Turning a knob tilts a table about an axis in the air above it. A worm on the fixed cradle drives a toothed segment under the table; this is the segment. Radii and heights are from the tilt axis, y is along it.

- Table: convex seat of 84 mm radius, 65 mm long, in a channel 20 mm wide. Four M3 threads point at the axis, 12.1° either side of the middle, at y = ±6.8 mm.
- Worm: stainless steel, 94 mm below the axis, 11.6 mm pitch diameter, normal module 0.6, one start, right-handed, 14 mm of thread.
- Tilt: ±10°, at most 2° per knob turn.
- Room: fixed rails at y = ±10.5 mm; the cradle starts at 89.4 mm radius.
- Load along the worm: 13 N from the payload, about 290 N when the knob is wound hard against the end stop.
- Greased, dry lab, 500 a year.

Pitch radius follows from the worm: 94 - 5.8 = 88.2 mm. At module 0.6 that makes 294 teeth on a full circle, so one knob turn tilts 360 / 294 = 1.22°.

Brass C360 runs well on a stainless worm and cuts easily. The blank is milled from bar and its teeth are hobbed straight across, slanted 3° to match the worm's lead. Without a throat, the segment need not be centred sideways on the worm.

The section is a T. A foot 2 mm thick and 19.5 mm wide clears the rails by 0.75 mm a side and takes the screws. The 6 mm wide toothed ridge stands between their heads, and its tips clear the cradle by 0.6 mm.

Ten degrees of tilt plus half the worm's thread uses about 22 mm of teeth each side of the middle. The segment is 64 mm long, so the worm never reaches its ends.

The part in CadQuery (millimetres):

```python
"""Lower sector."""

from math import asin, cos, degrees, pi, radians, sqrt, tan
import cadquery as cq

CLEAR = {3: 3.4, 4: 4.5, 6: 6.6}
SIDE = 65
STAGE_H = 26
HALF = SIDE / 2
PIVOT_H = 50  # from the tilt axis down to the table of a second stage, which stands on this one
RAIL = 8.5
MODULE = 0.6
FLANK = 20
SECTOR_L, SECTOR_W, SECTOR_T, TEETH_W = 64, 19.5, 2, 6
SECTOR_SCREW_X, SECTOR_SCREW_Y = 16.3, 6.8  # where the radial threads come out on top of the table, 76 mm below the axis
WORM_H = 8


def four(x, y):
    return [(-x, -y), (x, -y), (x, y), (-x, y)]


class Stage:
    """Heights and radii of one tilt stage, from the tilt axis."""

    def __init__(self, depth, seam, worm_d):
        self.seam = seam
        self.floor = -depth - STAGE_H
        self.worm_z = self.floor + WORM_H
        self.wheel = -self.worm_z - worm_d / 2  # pitch radius of the sector
        self.teeth = round(2 * self.wheel / MODULE)  # on the whole circle
        self.helix = asin(MODULE / worm_d)
        self.lead = pi * MODULE / cos(self.helix)
        self.race = seam - 1 - RAIL / 2
        self.back = self.race - RAIL / 2 - 1  # seat of the sector
        self.screw_angle = degrees(asin(SECTOR_SCREW_X / sqrt(depth**2 + SECTOR_SCREW_X**2)))


LOWER = Stage(PIVOT_H + STAGE_H, seam=94.5, worm_d=11.6)


def band(r0, r1, y0, y1):
    """A ring about the pivot axis."""
    return cq.Workplane("XZ", origin=(0, y1, 0)).circle(r1).circle(r0).extrude(y1 - y0)


def tooth_gap(radius):
    """Section of a gap as (radius, half width), from the root to beyond the tip."""
    side = [(radius + h, pi * MODULE / 4 + h * tan(radians(FLANK))) for h in (-1.25 * MODULE, 1.2 * MODULE)]
    return [(r, -w) for r, w in side] + side[::-1]


s = LOWER

# The teeth are hobbed straight across, with no throat, and bedded in on their worm
# slanted by the worm's lead angle; the hob's involute is drawn straight
slant = TEETH_W * tan(s.helix)
section = cq.Wire.makePolygon(
    [cq.Vector(w - slant, TEETH_W, -r) for r, w in tooth_gap(s.wheel)], close=True
)
gap = cq.Solid.extrudeLinear(section, [], cq.Vector(2 * slant, -2 * TEETH_W, 0))

each_side = int(asin(HALF / s.back) * s.wheel / s.lead)
gaps = cq.Compound.makeCompound(
    [gap.rotate((0, 0, 0), (0, 1, 0), i * 360 / s.teeth) for i in range(-each_side, each_side + 1)]
)

sector = (
    band(s.back, s.back + SECTOR_T, -SECTOR_W / 2, SECTOR_W / 2)
    .union(band(s.back, s.wheel + MODULE, -TEETH_W / 2, TEETH_W / 2))
    .intersect(
        cq.Workplane("XY", origin=(0, 0, -s.seam)).box(SECTOR_L, SIDE, s.seam, centered=(True, True, False))
    )
    .cut(gaps)
)

for a, y in four(s.screw_angle, SECTOR_SCREW_Y):
    hole = (
        cq.Workplane("XY", origin=(0, y, -s.back - SECTOR_T - 1))
        .circle(CLEAR[3] / 2)
        .extrude(SECTOR_T + 2)
        .rotate((0, 0, 0), (0, 1, 0), a)
    )
    sector = sector.cut(hole)

result = sector
```
